Three air jets leave an ejector side by side and must be gathered into one round silencer tube, inside a gripper bar. 240 a year.

Depth counts from the ejector's end face, Y from the bar's middle, Z from the bar's underside.
- Jets at Y −13, 0 and 13, Z 33. Their nozzles stand 1.5 mm out of the face, with 12 mm collars.
- The face carries an oval O-ring round the jets, 15.5 mm across inside. It has M4 threads at Y ±27, Z 28, and 3 mm dowels standing 4 mm proud at Y ±27, Z 38. The screws are M4 x 25.
- Silencer: axis at Y 0, Z 29.75. Its 29.4 mm end, with an O-ring for a 29.5 mm bore, stops at depth 13.3. It enters blind and may sag 0.7 mm.
- Flow 1,030 NL/min; keep a 20 mm way clear. Vacuum of −80 kPa surrounds the part.
- Room: Y ±35.2, Z 12 to 47.5.

Back pressure here costs vacuum, so the jets get room before they turn. An oval collector, 39 x 13 mm and 11 mm deep, takes in all three and clears their 12 mm collars. It stays inside the O-ring, which seals on the flat face round it.

From the other side comes the silencer's socket, 29.5 mm across and 8 mm deep, with a 1.2 mm lead-in that catches a sagging tube. A 20 mm bore runs on from it into the collector. The two overlap in depth, so the air has a wide way from one to the other.

The cover is 21 mm thick and 64 x 34 mm in outline, which fits the bar with at least 0.7 mm to spare. Screw heads sink 4.5 mm into it, and an M4 x 25 still reaches 8.5 mm into the ejector. Two 3.1 mm holes slip over the dowels.

It is milled from a 6061-T6 block, one set-up from each face.

The model, in CadQuery:

```python
"""Exhaust cover. Gathers the three jets into the silencer. Its face lies on x = 0, z counts from the bar's underside."""

import math
import cadquery as cq

M4 = (4, 0.7, 3.3, 4.5)
DRILL_POINT = 140
LEAD_IN = 0.4
BAR_H = 50
WALL = 2.5
RIB_TOP = 12
CEILING = BAR_H - WALL
EJECTOR_W = 64
EJECTOR_Z = 33
CHAIN_YS = (-13, 0, 13)
GALLERY_W = 13
COLLECTOR_DEEP = 11
EAR_Y = 27
EAR_Z = 5
EAR_BORE_D = 8
EAR_BORE_DEEP = 4.5
PIN_D, PIN_L, PIN_DEEP, PIN_PLAY = 3, 10, 6, 0.1
COVER_T, COVER_H, COVER_R, THROAT_DEEP = 21, 34, 3, 18
EXHAUST_Z, EXHAUST_D, SOCKET_D, SOCKET_DEEP, SOCKET_LEAD = (RIB_TOP + CEILING) / 2, 20, 29.5, 8, 1.2


def point_length(d):
    return d / 2 / math.tan(math.radians(DRILL_POINT / 2))


def drilled(d, depth, lead_in):
    """A hole from x = 0 towards -x with its drill point, and a lead-in at its mouth."""
    return (
        cq.Workplane("XY")
        .polyline([
            (0, 0),
            (0, d / 2 + lead_in),
            (-lead_in, d / 2),
            (-depth, d / 2),
            (-depth - point_length(d), 0),
        ])
        .close()
        .revolve(360, (0, 0, 0), (1, 0, 0))
    )


CHAIN_SPAN = CHAIN_YS[-1] - CHAIN_YS[0]
PIN_HOLE = PIN_L - PIN_DEEP + 1

cover = (
    cq.Workplane("YZ", origin=(0, 0, EXHAUST_Z))
    .rect(EJECTOR_W, COVER_H)
    .extrude(-COVER_T)
    .edges("|X")
    .fillet(COVER_R)
)

# collector
cover = (
    cover.copyWorkplane(cq.Workplane("YZ", origin=(0, 0, EJECTOR_Z)))
    .slot2D(CHAIN_SPAN + GALLERY_W, GALLERY_W)
    .cutBlind(-COLLECTOR_DEEP)
)

# silencer socket and throat
cover = (
    cover.copyWorkplane(cq.Workplane("ZY", origin=(-COVER_T, 0, EXHAUST_Z)))
    .cboreHole(EXHAUST_D, SOCKET_D, SOCKET_DEEP, THROAT_DEEP)
    .faces("<X")
    .edges(cq.selectors.RadiusNthSelector(-1))
    .chamfer(SOCKET_LEAD)
)

# pin holes
pin_hole = drilled(PIN_D + PIN_PLAY, PIN_HOLE, LEAD_IN)
for s in (-1, 1):
    cover = cover.cut(pin_hole.translate((0, s * EAR_Y, EJECTOR_Z + EAR_Z)))

# screw holes
cover = (
    cover.copyWorkplane(cq.Workplane("ZY", origin=(-COVER_T, 0, EJECTOR_Z - EAR_Z)))
    .pushPoints([(0, s * EAR_Y) for s in (-1, 1)])
    .cboreHole(M4[3], EAR_BORE_D, EAR_BORE_DEEP)
)

result = cover
```
